In the right leg of a load exoskeleton, this piece joins the hip's swivel to a sliding bar that sets the thigh's length. Heights count from the tip of the swivel's tang, upward positive.

- The tang is 12.7 × 31.75 mm, with its shoulder at +43.5. It has M6 threads at +9 and +26 in the broad side toward the wearer, and an M5 thread at +34 in its front edge.
- The bar measures the same across, with edges rounded by 0.5 mm and a flute 11.1 mm wide and 3.2 mm deep along each broad side; the tang's narrow sides are round. At the middle setting its top is at −31 and its middle locking hole, 8.2 mm for an 8 mm pin, at −98; it moves 30 mm up or down from there.
- A cuff on the bar comes up to −109.9 at the shortest setting.
- At every step: 800 N down, with sideways bending of 175 N m at the tang and 155 N m at the bar.
- The bar must slide freely by hand. Dusty halls.
- Needed: 30 a year.

Both bars sit in short sockets and prise them open. The tang reaches 42 mm in, so its couple is at least 175 / 0.042 = 4.2 kN; the bar at its longest setting keeps 47 mm, and at least 3.3 kN. The tube as a whole bends with only about 104 MPa, but its broad walls are pushed outward at the mouths, where I estimate up to 615 MPa until the edges bed in. That rules out aluminium and is to be cycled on the first build.

So it is 42CrMo4 tube, bought pre-hardened, 38.1 × 19.05 × 3 mm. The bore, 13.05 × 32.1 mm, leaves both bars 0.35 mm of play in all, or 0.175 mm a side. The model draws its corners sharp, but steel tube is rounded there, and the bar's edges pass a radius of 1.1 mm at most: the tube must be ordered with inside corners of 1 mm or less, and a bar tried in it before sawing. It is sawn to 150 mm, from +42 to −108, which uses the whole tang and still clears the cuff by 1.9 mm.

The screw holes pierce one wall only, on the inner side and the front. The 8.2 mm locking hole goes through both. The outside is powder-coated and the bore masked, so that the bar slides.

The model, in OpenSCAD:

```openscad
// Thigh tube right.
//
// The tip of the swivel's tang, from which the brief counts heights, lies at z = -96 here. z points up, x to the wearer's left and y backward.

$fn = 96;

CLEAR_5 = 5.5;
CLEAR_6 = 6.6;
TUBE_W = 19.05;
TUBE_D = 38.1;
WALL = 3;
TUBE_R = 2;
TANG_SCREWS = [16, 33];
FRONT_SCREW = 8;
THIGH_TUBE = [-204, -54];
LOCK_Z = -194;
LOCK_HOLE = 8.2;
eps = 0.5;

module leg_tube_section() {
    difference() {
        offset(r = TUBE_R)
            square([TUBE_W - 2 * TUBE_R, TUBE_D - 2 * TUBE_R], center = true);
        square([TUBE_W - 2 * WALL, TUBE_D - 2 * WALL], center = true);
    }
}

module tube_holes(top) {
    for (z = TANG_SCREWS)
        translate([TUBE_W / 2 - WALL - eps, 0, top - z])
            rotate([0, 90, 0])
                cylinder(d = CLEAR_6, h = WALL + 2 * eps);

    translate([0, -TUBE_D / 2 - eps, top - FRONT_SCREW])
        rotate([-90, 0, 0])
            cylinder(d = CLEAR_5, h = WALL + 2 * eps);
}

// Of steel, since the swivel's tang and the slider prise its two short sockets open at every step.
module thigh_tube_right() {
    difference() {
        translate([0, 0, THIGH_TUBE[0]])
            linear_extrude(height = THIGH_TUBE[1] - THIGH_TUBE[0])
                leg_tube_section();

        tube_holes(THIGH_TUBE[1]);

        translate([0, 0, LOCK_Z])
            rotate([0, 90, 0])
                cylinder(d = LOCK_HOLE, h = TUBE_W + 2 * eps, center = true);
    }
}

thigh_tube_right();
```
